A lifting frame slides on two vertical 25 mm posts, and each post needs a housing for its bush. The housing bolts to a steel bulkhead with a milled vertical seat and a small ledge at its foot; take these two as datums. The post's axis is 24 mm in front of the seat. The bush is bought: 35 mm outside, 40 mm long, pressed in. Four M6 screws come through the bulkhead from behind, 44 mm apart across and 28 mm apart in height, the lower pair 8.5 mm above the ledge. A rocking tube passes 48 mm in front of the seat. The post pushes sideways with up to 2.1 kN, and at the top of the stroke a rubber ring of 32 mm outside diameter on the post meets the housing from below. Yearly quantity: 600.

I mill it from aluminium bar, and cut the back and the bush's seat in one set-up, because the post's position depends on the distance between them.

The block is 58 mm wide, 45 mm high and 44 mm deep. The depth is the tight size: the tube leaves 48 mm, so I stop 4 mm short of it. That leaves only 2.5 mm of wall in front of the bush, against 6.5 mm behind and 11.5 mm at the sides. The sides carry the load back to the screws, but the thin front wants a load test.

The bush presses in from the top onto a 5 mm lip with a 27 mm hole. The lip sets the bush's height, lets the post through, and gives the rubber ring a face to meet, so the bush isn't struck. The M6 threads are 18 mm deep in the back and pass beside the bush.

CAD program (CadQuery, mm):

```python
"""Guide block. Stands on the bulkhead's ledge, and holds a post's bush on a lip."""

import cadquery as cq

LEAD_IN = 0.5
THREAD_DEPTH = {3: 8, 4: 10, 5: 13, 6: 18, 8: 18}
POST_D = 25
SLIDE_W, SLIDE_L, SLIDE_T, SLIDE_H, SLIDE_R, SLIDE_HOLES, SLIDE_LIP_D = 58, 45, 44, 24, 3, (44, 28), 27  # guide block
SLIDE_BUSH = (POST_D + 0.04, 35, 40)  # it aligns itself by 0.5 degrees; the loaded frame leans 0.2 at most
SLIDE_SEAT_D = SLIDE_BUSH[1] - 0.03


def guide_block_outline():
    """Seen from above; its back lies on y = 0."""
    return cq.Workplane("XY").center(0, -SLIDE_T / 2).rect(SLIDE_W, SLIDE_T)


block = (
    guide_block_outline()
    .extrude(SLIDE_L)
    .edges("|Z and >Y")
    .fillet(0.5)
    .edges("|Z and <Y")
    .fillet(SLIDE_R)
    .faces(">Z")
    .workplane(origin=(0, -SLIDE_H, SLIDE_L))
    .cboreHole(SLIDE_LIP_D, SLIDE_SEAT_D, SLIDE_BUSH[2])
    .faces(">Z")
    .edges(cq.selectors.RadiusNthSelector(-1))
    .chamfer(LEAD_IN)
)

SLIDE_BACK_HOLES = (
    cq.Workplane("XZ", origin=(0, 0, SLIDE_L / 2))
    .rarray(*SLIDE_HOLES, 2, 2)
    .circle(6 / 2)
    .extrude(THREAD_DEPTH[6])
)

result = block.cut(SLIDE_BACK_HOLES)
```
